A table-top oven of up to 5.5 kg stands on four of these; 200,000 are needed a year.

- The oven's flat steel underside is 20 mm above the table. It has a 3.8 mm hole on the foot's axis, reached from inside the oven before it is closed.
- A screw head with washer, 8 mm across, sits on the same underside 18.3 mm from that axis and must stay free.
- A standard rubber pad, 12 mm across and 3 mm thick, touches the table and must not creep out of place.
- When the oven rocks, two feet carry it: 27 N each. When it is pushed across the table, allow 25 N sideways at the pad.
- The steel above may reach 100 °C.

At 200,000 a year this is a moulded part, and a warm steel base rules out soft plastics. Glass-filled nylon, PA6-GF30, stays stiff at 100 °C.

The foot is 21 mm across at the top, which leaves about 4 mm to the nearby washer. A 25 N push at the pad tips it with 500 Nmm; over the 10.5 mm to its edge, that is 48 N on the screw. One 3.5 x 13 tapping screw from inside the oven is enough. It cuts into a boss with a hole tapering from 3.0 to 2.7 mm.

A solid plug would sink and cool slowly, so the foot is cored from its open top, leaving walls of about 2 mm round the boss. The oven's underside hides the opening. The pad is glued in a recess 2 mm deep and stands 1 mm proud. The recess is 13 mm across, so it is the glue that holds the pad; if the glue gives, the wall stops the pad after about 0.5 mm. The foot itself is 19 mm high. The sides taper for release from the mould.

The model, in OpenSCAD:

```openscad
// Foot, as it stands; Z = 0 is its lower rim, 1 mm above the table.

$fn = 96;

foot_h = 20;
foot_d = 21;
foot_wall = 2;
pad_d = 12;
pad_h = 3;
pad_proud = 1;

r = foot_d / 2;
top = foot_h - pad_proud;
floor = pad_h - pad_proud + foot_wall;
eps = 0.01;

function unit(v) = v / norm(v);

// Points of corner p between its neighbours a and b, rounded if p has a third value
function rounded(a, p, b) =
    len(p) == 2 ? [p] :
    let (
        u = unit([a.x - p.x, a.y - p.y]),
        v = unit([b.x - p.x, b.y - p.y]),
        w = unit(u + v),
        half = acos(u * v) / 2,
        centre = [p.x, p.y] + w * p[2] / sin(half),
        middle = atan2(-w.y, -w.x),
        swing = sign(cross(u, v)) * (90 - half),
        steps = ceil($fn / 4)
    )
    [for (i = [0 : steps])
        let (angle = middle + swing * (1 - 2 * i / steps))
        centre + p[2] * [cos(angle), sin(angle)]];

// Half section; each corner is [r, z] or [r, z, fillet]
module section(corners) {
    n = len(corners);
    polygon([for (i = [0 : n - 1])
        each rounded(corners[(i + n - 1) % n], corners[i], corners[(i + 1) % n])]);
}

module foot() {
    section([
        [0, floor - foot_wall],
        [pad_d / 2 + 0.5, floor - foot_wall, 0.5],
        [pad_d / 2 + 0.6, 0],
        [r - 1, 0, 2.5],
        [r, top],
        [0, top]
    ]);
}

// Cored round a boss for the tapping screw
module core() {
    section([
        [3.6, top + eps],
        [3.6, top],
        [3.9, floor, 0.6],
        [r - 0.8 - foot_wall, floor, 0.6],
        [r - foot_wall, top],
        [r - foot_wall, top + eps]
    ]);
}

module screw_hole() {
    section([
        [-eps, top + eps],
        [-eps, floor],
        [1.35, floor, 0.6],
        [1.5, top],
        [1.5, top + eps]
    ]);
}

rotate_extrude()
    difference() {
        foot();
        core();
        screw_hole();
    }
```
